Nothing but its own dart may enter a toy's spring launcher, and this part guards the mouth; two per toy make 200,000 a year. The dart's stem is a cross of two fins, 5.4 mm across and 1.5 mm thick. Along the bore, from a datum at the inner face of the barrel's front lip and positive outward, a sliding tube 8.2 mm across comes to rest with its end at 2.95 mm, and a web with an 8.5 mm hole and above it a 1.7 mm slot, which reaches 7.4 mm from the bore's axis, ends at −15.45 mm. The barrel is 32.6 mm wide inside, and its lip narrows to 29.6 mm. A child may push a pencil at the opening with 50 N, and from the front the part should look like a cluster of gun barrels.

This is a black ABS moulding, trapped between lip and web when the barrel's halves close. A flange 31.8 mm across and 1.5 mm thick sits behind the lip.

A tube of 8.5 mm bore runs back to 0.2 mm from the web and surrounds the slider. Its front is closed, 0.2 mm beyond the slider's end, by a 1.5 mm wall with a cross-shaped opening. Each slot of the cross is 5.8 by 1.9 mm, 0.4 mm more than the dart's fins, with a lead-in. A pencil stops there, and its 50 N goes down the tube into the web at about 1.3 MPa.

The dart enters in set positions, so a key on the tube fits the web's slot and stops the part from turning. Nine ribs and three dummy barrels, cored from behind against sink marks, make the face.

The part in CadQuery (millimetres):

```python
"""Muzzle. Along Z, with the flange's front face at z = 0, which is 0.15 behind the inner face of the barrel's lip; +Y is up."""

import math
import cadquery as cq

WALL = 1.5
DRAFT = 1
RIB_DRAFT = 0.6
CATCH_F = 28
STROKE = 18
STOP_T = 2.1
SLIDER_R = 4
SLIDER_L = 20.5
MUZZLE_R, MUZZLE_FACE, MUZZLE_RIBS, GUNS, GUN_AT, GUN_D, GUN_L = 15.9, 63.4, 9, 3, 9.6, 6, 15
DART_D = 5.4
DART_FIN = 1.5
GUARD_PLAY = 0.4


def slope(degrees):
    return math.tan(math.radians(degrees))


def turned(profile):
    """A solid of revolution about Z from points (radius, height)."""
    return cq.Workplane("XZ").polyline(profile).close().revolve(360, (0, 0, 0), (0, 1, 0))


STOP_F = CATCH_F + STROKE
GUARD_Z = STOP_F + SLIDER_L + 0.2 - MUZZLE_FACE

back, front, inner = STOP_F + STOP_T + 0.2 - MUZZLE_FACE, GUARD_Z + WALL, SLIDER_R + 0.25
long, slim = (DART_D + GUARD_PLAY) / 2, (DART_FIN + GUARD_PLAY) / 2

muzzle = turned([
    (inner + 0.2, back), (inner + 1.4, back), (inner + 1.6, -WALL), (MUZZLE_R, -WALL), (MUZZLE_R, 0),
    (inner + 1.5, 0), (inner + 1.2, front), (0, front), (0, GUARD_Z), (inner, GUARD_Z),
])

for size in ((long, slim), (slim, long)):  # the cross that the dart's fins pass, with its lead-in
    w, h = 2 * size[0], 2 * size[1]
    slot = cq.Workplane("XY", origin=(0, 0, GUARD_Z)).rect(w, h).extrude(WALL)
    lead_in = (
        cq.Workplane("XY", origin=(0, 0, front - 0.5))
        .rect(w, h)
        .workplane(offset=0.5)
        .rect(w + 1, h + 1)
        .loft(ruled=True)
    )
    muzzle = muzzle.cut(slot).cut(lead_in)

# key
key_tip, key_h = back - 1.1, 7.1 - (inner + 0.6)
key_l = -WALL - key_tip
grow = 2 * key_l * slope(RIB_DRAFT)
key = (
    cq.Workplane("XY", origin=(0, 7.1 - key_h / 2, key_tip))
    .rect(1.2, key_h)
    .workplane(offset=key_l)
    .rect(1.2 + grow, key_h + grow)
    .loft(ruled=True)
)
muzzle = muzzle.union(key)

rib = (
    cq.Workplane("XZ")
    .polyline([(inner + 1, 0), (MUZZLE_R - 1.5, 0), (MUZZLE_R - 1.5, 1), (inner + 1, 2.6)])
    .close()
    .extrude(0.6, both=True)
)
for i in range(MUZZLE_RIBS):
    muzzle = muzzle.union(rib.rotate((0, 0, 0), (0, 0, 1), 10 + i * 360 / MUZZLE_RIBS))

gun = turned([
    (0, 0), (GUN_D / 2 + 0.2, 0), (GUN_D / 2, GUN_L - 4), (GUN_D / 2 - 0.6, GUN_L - 3.4),
    (GUN_D / 2 - 0.7, GUN_L), (1.1, GUN_L), (1, GUN_L - 2), (0, GUN_L - 2),
])
core_l = GUN_L - 3
core = cq.Workplane(obj=cq.Solid.makeCone(1.3 + core_l * slope(DRAFT), 1.3, core_l, cq.Vector(0, 0, -WALL)))
for i in range(GUNS):
    angle = math.radians(30 + i * 360 / GUNS)
    at = (GUN_AT * math.cos(angle), GUN_AT * math.sin(angle), 0)
    muzzle = muzzle.union(gun.translate(at)).cut(core.translate(at))

result = muzzle
```
